- Holds an optical fibre's ferrule where a small mirror focuses light, on a moving arm in a spectrophotometer. 2,000 a year.
- Ferrule: steel, 3.175 mm across and 52 mm long, its axis along y, 16 mm above the arm's face. Light comes from +y and focuses at y 26, where the ferrule's tip belongs.
- Datum: on the arm's face, under the ferrule's axis (mm).
- The arm offers two M3 threads at (12,-6) and (12,7), and a flat face from x -9.5 to 18, forward from y -20. A screw's washer stands on it from y 41.
- Users change fibres by hand, without tools.
- Focus must be adjustable by at least 5 mm either way along y. Users must see the ferrule's tip and be able to note its place.
- Ethanol wipes; only light hand forces.

The ferrule needs a straight bore at a fixed height and a foot to one side for the screws. That L-shaped section is constant along y, so I extrude it in 6063 and saw off 52 mm. The upright is 14 mm wide and 23 mm high; the foot is 5 mm thick and reaches x 18.

A bore reamed to 3.22 mm gives the ferrule 0.045 mm of play: it slides by hand but hardly tilts. An M3 hole from above takes a thumbscrew that clamps it.

For focus, the foot has one long slot that takes both screws, and the block can move 6 mm one way and 7 mm the other. Toward the light the top is open in a 4 mm wide slot, with ticks 10 mm apart, to show the tip and let a user note its place. The tip's place at y 26 sets the block's length: 40 mm, centred on the datum, would leave the tip 6 mm in front of the block and 16 mm past a last tick at y 10. So the block runs from y -20 to 32, and in its middle setting the tip lies 6 mm inside the slot's open end, between the ticks at y 20 and 30. Moved 7 mm forward, the block ends at y 39 and still clears the washer on the arm by 2 mm. Anodising protects it from wiping.

CAD program (build123d, mm):

```python
"""Fibre block."""

from build123d import *

THICK = 2
WELL_FLOOR = 33
CLEAR_M3 = 3.4
BEAM_Y, BEAM_Z = 446, 108
STAGE_T = 7.8
STAGE_LIFT = 4.2
STAGE_TOP = WELL_FLOOR + STAGE_LIFT + STAGE_T
PLATFORM_L = 35
GUIDE_X = 62
GUIDE_H = 10
RISER_L = 28
RISER_H = 35
KEEPER_OUT = 1
RISER = Vector(GUIDE_X, BEAM_Y - PLATFORM_L / 2 - KEEPER_OUT - RISER_L / 2, STAGE_TOP + GUIDE_H)
COUPLER_Z = RISER.Z + RISER_H
FIBRE_SCREWS = [(12, -6), (12, 7)]
FIBRE_D = 3.22
DOWN = (Align.CENTER, Align.CENTER, Align.MAX)


def wall_at(y):
    """A plane across the body at y: x to the right, y up, facing the rear."""
    return Plane.XZ.offset(-y)


def holes(points, d, plane=Plane.XY, depth=None):
    """Round holes about a plane: depth into it, or 12 to each side."""
    with Locations(plane), Locations(*points):
        Cylinder(d / 2, depth or 24, align=DOWN if depth else Align.CENTER, mode=Mode.SUBTRACT)


def block(xs, ys, zs, mode=Mode.ADD):
    with Locations((min(xs), min(ys), min(zs))):
        Box(*(abs(b - a) for a, b in (xs, ys, zs)), align=Align.MIN, mode=mode)


FIBRE_UP = BEAM_Z - COUPLER_Z - THICK
FIBRE_REAR, FIBRE_L, FIBRE_HALF, FIBRE_REACH, FIBRE_FOOT, FIBRE_SLOT, FIBRE_CLAMP = -20, 52, 7, 18, 5, 26, -10  # long enough to reach past the ferrule's tip at y 26
FIBRE_SIGHT, FIBRE_SIGHT_END, FIBRE_TICKS, TICK_DEPTH = 4, -3, (-10, 0, 10, 20, 30), 0.3  # a slot open toward the light, and a centimetre scale along the top

with BuildPart() as body:
    block((-FIBRE_HALF, FIBRE_HALF), (FIBRE_REAR, FIBRE_REAR + FIBRE_L), (0, FIBRE_UP + FIBRE_HALF))
    block((0, FIBRE_REACH), (FIBRE_REAR, FIBRE_REAR + FIBRE_L), (0, FIBRE_FOOT))
    with BuildSketch():
        with Locations((FIBRE_SCREWS[0][0], 0)):
            SlotCenterToCenter(FIBRE_SLOT, CLEAR_M3, rotation=90)
    extrude(amount=FIBRE_FOOT, mode=Mode.SUBTRACT)
    with BuildSketch(Plane.XY.offset(FIBRE_UP - FIBRE_SIGHT / 2)):
        SlotArc(Edge.make_line((0, FIBRE_SIGHT_END), (0, FIBRE_L)), FIBRE_SIGHT)
    extrude(amount=FIBRE_UP, mode=Mode.SUBTRACT)
    with BuildSketch(Plane.YZ):
        with Locations(*[(y, FIBRE_UP + FIBRE_HALF) for y in FIBRE_TICKS]):
            RegularPolygon(TICK_DEPTH, 4)
    extrude(amount=FIBRE_HALF, mode=Mode.SUBTRACT)
    holes([(0, FIBRE_UP)], FIBRE_D, wall_at(FIBRE_REAR), FIBRE_L)
    holes([(0, FIBRE_CLAMP)], 3, Plane.XY.offset(FIBRE_UP + FIBRE_HALF), FIBRE_HALF + 2)

result = body.part
```
